Where a scraper's folding wing touches the barn's kerb, it needs something that slides. The wing is sprung outward and presses on rough wet concrete with up to 150 N while the robot creeps along. At rest it points ahead and 24° outward from the kerb's line. It can fold inward by 45°, and a sensor shows the robot's control how far it has. The scraper's steel top plate reaches 32 mm outside the wing's pivot.

Your part sits on the flat outer face of the wing's web, which is 56 mm high. Three M8 bolts pass through the web at half height: one in the middle and one 70 mm to each side. The flat ends 143 mm from the middle bolt at the tip, where the web bends inward, and 146 mm from it at the pivot. Their cap heads, 13 mm across and 8 mm high, lie on your side, on washers 16 mm across and 1.6 mm thick.

A steel cap plate covers the web's top. Its edge bulges 22 mm beyond the web's face in the middle and about 3 mm at the tip, 152 mm away. Round the pivot, 158 mm the other way, it widens, and just behind the pivot, 179 mm from the middle, a rounded corner of it stands 27 mm beyond that face. Steel must not touch the kerb. Slurry and ammonia; 800 pieces a year, replaceable on the farm.

HDPE slides well on wet concrete, takes up no slurry and wears in place of the wing. The facing is milled from plate, as 800 a year of a simple shape don't call for a mould.

It is 286 mm long and as high as the web. Its back is flat. The front is one arc, 29 mm thick in the middle and 9 mm at the ends, so it follows the cap's bulge and stands proud of it over its whole length, by 7 mm in the middle. Only the cap's corner behind the pivot lies past the facing's end. At 24° of fold, with the wing parallel to the kerb, it is just 2 mm further from the kerb than the facing's middle, and from about 25° on its steel touches the kerb, before the top plate does. That misses the need: the control must turn the robot away from the kerb, or stop it, at 20° of fold, where this corner still clears the kerb by 15 mm. From 8° of fold on, the arc also lets the contact roll along the facing. Before that the kerb rubs on the facing's corner at the tip, as the arc's end slopes by only 16°. There the cap's steel lies just 2.8 mm behind the plastic, so the facing must be replaced before that corner has worn so far.

The bolt heads sink into 18 mm counterbores that leave 10 mm of plastic under the washers. Even at the outer bolts, where the arc is lower, the heads lie more than 3 mm below the surface. The upper front edge has a 4 mm bevel.

CAD program (build123d, mm):

```python
"""Wing facing. Slides along the kerb. Its flat back lies on x = 0."""

from build123d import *

WEB_H = 56
WING_MID = 158
WING_PITCH = 70
WING_BOLT_US = [WING_MID + k * WING_PITCH for k in (-1, 0, 1)]
FACING_L, FACING_END, FACING_MID, FACING_SEAT, FACING_BEVEL = 286, 9, 29, 10, 4
CLEAR = {3: 3.4, 4: 4.5, 5: 5.5, 6: 6.6, 8: 9, 10: 11}


def holes(points, d, plane=Plane.XY, depth=None):
    """So deep below the plane, or right through."""
    with Locations(*[plane.location * Pos(*p, 0 if depth else 500) for p in points]):
        Hole(d / 2, depth or 1000)


FACING_ARC = [(FACING_END, -FACING_L / 2), (FACING_MID, 0), (FACING_END, FACING_L / 2)]

with BuildPart() as p:
    with BuildSketch():
        with BuildLine():
            ThreePointArc(*FACING_ARC)
            Polyline(FACING_ARC[2], (0, FACING_L / 2), (0, -FACING_L / 2), FACING_ARC[0])
        make_face()
    extrude(amount=WEB_H)
    chamfer(p.edges().filter_by(GeomType.CIRCLE).sort_by(Axis.Z)[-1], FACING_BEVEL)
    spots = [(u - WING_MID, WEB_H / 2) for u in WING_BOLT_US]
    holes(spots, CLEAR[8], Plane.YZ)
    holes(spots, 18, Plane.YZ.offset(FACING_MID + 1), FACING_MID + 1 - FACING_SEAT)

result = p.part
```
